- Job: holds a stepper motor, shaft down, over the end of a side plate, so that its pulley drives a belt. One a year.
- Datum: the plate's top, on the shaft's axis; x points along the belt.
- Motor: NEMA 17, 42.3 mm square, four M3 threads on 31 × 31 mm, pilot 22 × 2 mm, shaft 24 mm long from the flange.
- Pulley: 16 mm across its flanges, belt 9 mm wide. The belt's middle runs 41.65 mm above the plate, and both runs leave toward +x, 6.4 mm either side of the axis.
- Plate: has slots for four no. 10 screws from below, on 31 × 31 mm, so that the motor can be pulled back to tighten the belt.
- Belt pull: up to 120 N toward +x.
- The flange may be no higher than 65 mm above the plate.
- The motor runs warm, in air up to 50 °C.

The belt needs a way out toward +x, the motor a flat roof and the plate a flat floor. A short length of square tube lying along x is all three. I saw 43 mm from 50.8 mm tube with a 3.175 mm wall, in 6063-T6, which also carries off the motor's heat.

The roof puts the flange 50.8 mm up, so the belt runs 9.15 mm below it, well within the 24 mm shaft and close to the motor's bearing.

The pull runs along the tube, so the two side walls take it edgewise: 120 × 41.65 N mm on two walls 43 mm long is under 3 N/mm². Turned across the belt, the tube would have a wall in the belt's way, and would lean like a parallelogram, with about 20 N/mm² in its walls.

A 22.2 mm bore centres the pilot. The floor is tapped 10-32 on the same 31 mm square as the M3 holes in the roof. That gives four turns of thread, and a hexagon key passes up through them to the motor's screws.

The part in CadQuery (millimetres):

```python
"""Beta mount."""

import cadquery as cq

INCH = 25.4
SIDES = (1, -1)
LEAD_IN = 0.4
UNF_10 = (4.83, 0.794)
M3_CLEAR = 3.4
TUBE, WALL = 2 * INCH, INCH / 8
BORE = TUBE - 2 * WALL
MOTOR_HOLES = 31
MOUNT_L, PILOT_HOLE = 43, 22.2
BETA_MOUNT_H = 2 * INCH


def square(along, across):
    """The corners of a hole pattern."""
    return [(i * along / 2, j * across / 2) for i in SIDES for j in SIDES]


MOTOR_SCREWS = square(MOTOR_HOLES, MOTOR_HOLES)
height = BETA_MOUNT_H

mount = (
    cq.Workplane("YZ", origin=(0, 0, height / 2))
    .rect(TUBE, height)
    .rect(BORE, height - 2 * WALL)
    .extrude(MOUNT_L / 2, both=True)
)
mount = (  # NEMA 17 face
    mount.faces(">Z")
    .workplane(origin=(0, 0, height))
    .cskHole(PILOT_HOLE, PILOT_HOLE + 2 * LEAD_IN, 90, depth=WALL)
    .faces(">Z")
    .workplane(origin=(0, 0, height))
    .pushPoints(MOTOR_SCREWS)
    .hole(M3_CLEAR, WALL)
)
mount = (
    mount.faces("<Z")
    .workplane(origin=(0, 0, 0))
    .pushPoints(MOTOR_SCREWS)
    .hole(UNF_10[0], WALL)
)

result = mount
```
